The front end of a piezo stack carries a hardened steel ball of 1.97 mm radius. It pushes on a steel lever that is too soft to take the ball directly. We need a small insert between them that bears 570 N for the stage's life, and 1,050 N in an overload, and lets the ball swivel by a few milliradians, so that the ceramic is not bent.

Take the lever's flat face as datum. A Ø2.5 mm bore runs square into it, right through 6.4 mm of steel, on the stack's axis. On one side the face is flat only to 2.1 mm from the bore's axis, where a fillet of 2.1 mm radius begins to rise. The ball's centre must lie 2.57 mm in front of the face. The insert stays in the lever for good and never has to come out. Dry indoor use; 400 pieces a year.

A ball on a flat or in a cone would touch over very little area, so the insert has a spherical cup of 2 mm radius, 0.03 mm more than the ball. By Hertz, 1,050 N then gives a peak of about 540 MPa, on a patch about 1.9 mm across. The cup is 0.9 mm deep and its mouth is 3.3 mm wide, so the patch stays well inside it.

The head is 4.5 mm in diameter and 1.5 mm thick. It carries the load flat on the lever's face and puts the ball's centre 1.5 + 1.07 = 2.57 mm in front. A sharp rim would reach 2.25 mm from the axis, 0.15 mm on to the lever's fillet, and would ride up there by about 0.005 mm. So the head's rear edge has a 0.2 mm chamfer. Its flat ends 2.05 mm from the axis, short of the fillet even when the stem lies 0.02 mm to one side; the 8.3 mm² that bear see about 130 MPa at 1,050 N.

The stem only centres the head. At 2.46 mm in a 2.5 mm bore it leaves 0.02 mm all round for adhesive, and its end is chamfered to enter. The load always pushes the seat home, so the bond has little to do.

I turn it from stainless 420, sink the cup on a mill and harden it.

CAD program (FreeCAD, mm):

```python
"""Heel seat. The hardened cup for a stack's front ball, bonded in the lever's heel.
Z = 0 is the cup's mouth, which looks up; the lever's face lies at Z = -1.5"""

import FreeCAD as App
import Part
from FreeCAD import Vector

LEAD_IN = 0.5
REAR_BREAK = 0.2  # keeps the head's rear edge off the fillet beside the lever's face
SEAT_R = 2
SEAT_DEPTH = 0.9
HEEL_SEAT_D, HEEL_SEAT_T, STEM_D, STEM_L, STEM_PLAY = 4.5, 1.5, 2.5, 3, 0.04


def lowest_edge(shape):
    return min(shape.Edges, key=lambda e: e.CenterOfMass.z)


def ball_seat():
    """A spherical cup, a little larger than its ball: a cone would touch it only along a thin ring."""
    return Part.makeSphere(SEAT_R, Vector(0, 0, SEAT_R - SEAT_DEPTH))


head = Part.makeCylinder(HEEL_SEAT_D / 2, HEEL_SEAT_T, Vector(0, 0, -HEEL_SEAT_T))
head = head.makeChamfer(REAR_BREAK, [lowest_edge(head)])

stem = Part.makeCylinder((STEM_D - STEM_PLAY) / 2, STEM_L, Vector(0, 0, -HEEL_SEAT_T - STEM_L))
stem = stem.makeChamfer(LEAD_IN, [lowest_edge(stem)])

seat = head.fuse(stem).removeSplitter()
seat = seat.cut(ball_seat())

result = seat
Part.show(result)
```
